Stator sheets for a single-phase fan motor: 3.6 million a year, 18 to a stack 9 mm high. The stack is glued on a brass tube of 11 mm diameter. Round it turns a four-pole ring magnet with a 34 mm bore, clockwise seen from above, at up to 6,200 rpm. Four coils, each of 32 turns of 0.53 mm wire, are wound on the stack over plastic liners 0.8 mm thick, through the slots' open mouths. A single-phase motor can stall where its torque is nil, so the sheet's shape has to park the rotor away from that point and always on the same side. The sheets should leave the press as finished stacks; presses stop at 25 tonnes.

Eighteen sheets in 9 mm means 0.5 mm. At 6,200 rpm the field alternates at 207 Hz, so I use insulated electrical steel M400-50A.

Four arms, 4.8 mm wide, match the magnet's four poles. Each pole face has a radius of 16.4 mm, struck from a centre 0.3 mm to one side. The gap to the magnet thus narrows clockwise from 0.8 to 0.4 mm, and the rotor rests off the dead point.

The slots run from 8 to 14.4 mm in radius, which leaves room for coils and liners. Their mouths are 2.4 mm wide, so the 0.53 mm wire passes easily.

The bore is 11.06 mm, with 0.03 mm all round for glue. Four half-sheared pegs, 1 mm in diameter and 0.25 mm high, sit where the arms meet the yoke. Each presses into the sheet below, so the progressive die locks the sheets as it stacks them. If every sheet had pegs, though, each stack would also lock onto the one before it and none would leave the press singly. The lowest sheet of each stack therefore has four 1 mm holes right through in place of the pegs, cut by a punch that acts on every eighteenth sheet. The pegs of the sheet above press into these holes. The program builds this sheet as `lowest` and the other seventeen as `result`. Round corners spare the punches.

CAD program (FreeCAD, mm):

```python
"""Lamination."""

import math
import FreeCAD as App
import Part
from FreeCAD import Vector

TUBE_D = 11
POLES, STATOR_R, TIP_SHIFT, TIP_R, YOKE_R, ARM_W, SLOT_W = 4, 16.4, 0.3, 14.4, 8, 4.8, 2.4
SHEET_T = 0.5
GLUE = 0.03
LOCK_R, LOCK_D, LOCK_H = 7.1, 1, 0.25  # half-sheared pegs interlock the sheets, all the same way up


def polar(r, angle):
    return Vector(r * math.cos(math.radians(angle)), r * math.sin(math.radians(angle)), 0)


LOCKS = [polar(LOCK_R, 360 * k / POLES) for k in range(POLES)]


def upright_edges(shape):
    return [e for e in shape.Edges if e.BoundBox.ZLength > SHEET_T / 2]


def slots():
    """The winding room between the stator's arms."""
    ring = Part.makeCylinder(TIP_R, SHEET_T).cut(Part.makeCylinder(YOKE_R, SHEET_T))
    for x, y in ((2 * TIP_R + 1, ARM_W), (ARM_W, 2 * TIP_R + 1)):
        ring = ring.cut(Part.makeBox(x, y, SHEET_T, Vector(-x / 2, -y / 2, 0)))
    return ring.makeFillet(0.5, upright_edges(ring))


def slot_mouths():
    mouth = Part.makeBox(6, SLOT_W, SHEET_T, Vector(TIP_R + 1 - 3, -SLOT_W / 2, 0))
    return [
        mouth.rotated(Vector(0, 0, 0), Vector(0, 0, 1), 45 + 360 * k / POLES)
        for k in range(POLES)
    ]


# the air gap narrows clockwise, so that the rotor starts that way
shift = TIP_SHIFT / math.sqrt(2)
reach = math.sqrt(STATOR_R**2 - shift**2)
middle = math.sqrt(STATOR_R**2 - TIP_SHIFT**2)
outline = []
for k in range(POLES):
    angle = 360 * k / POLES
    start, end = polar(reach + shift, angle - 45), polar(reach - shift, angle + 45)
    outline.append(Part.Arc(start, polar(middle, angle), end).toShape())
    outline.append(Part.LineSegment(end, polar(reach + shift, angle + 45)).toShape())

lamination = Part.Face(Part.Wire(outline)).extrude(Vector(0, 0, SHEET_T))
lamination = lamination.cut(slots())
for mouth in slot_mouths():
    lamination = lamination.cut(mouth)
lamination = lamination.removeSplitter()
lamination = lamination.makeFillet(0.3, [
    e for e in upright_edges(lamination)
    if abs(abs(e.CenterOfMass.x) - abs(e.CenterOfMass.y)) < SLOT_W
])
lamination = lamination.cut(Part.makeCylinder(TUBE_D / 2 + GLUE, SHEET_T))

pegs = [Part.makeCylinder(LOCK_D / 2, LOCK_H, p - Vector(0, 0, LOCK_H)) for p in LOCKS]
pockets = [
    Part.makeCylinder(LOCK_D / 2, LOCK_H, p + Vector(0, 0, SHEET_T - LOCK_H))
    for p in LOCKS
]

# every eighteenth sheet has holes instead, so that its stack doesn't lock onto the one before
result = lamination.fuse(pegs).cut(pockets).removeSplitter()
Part.show(result)
```
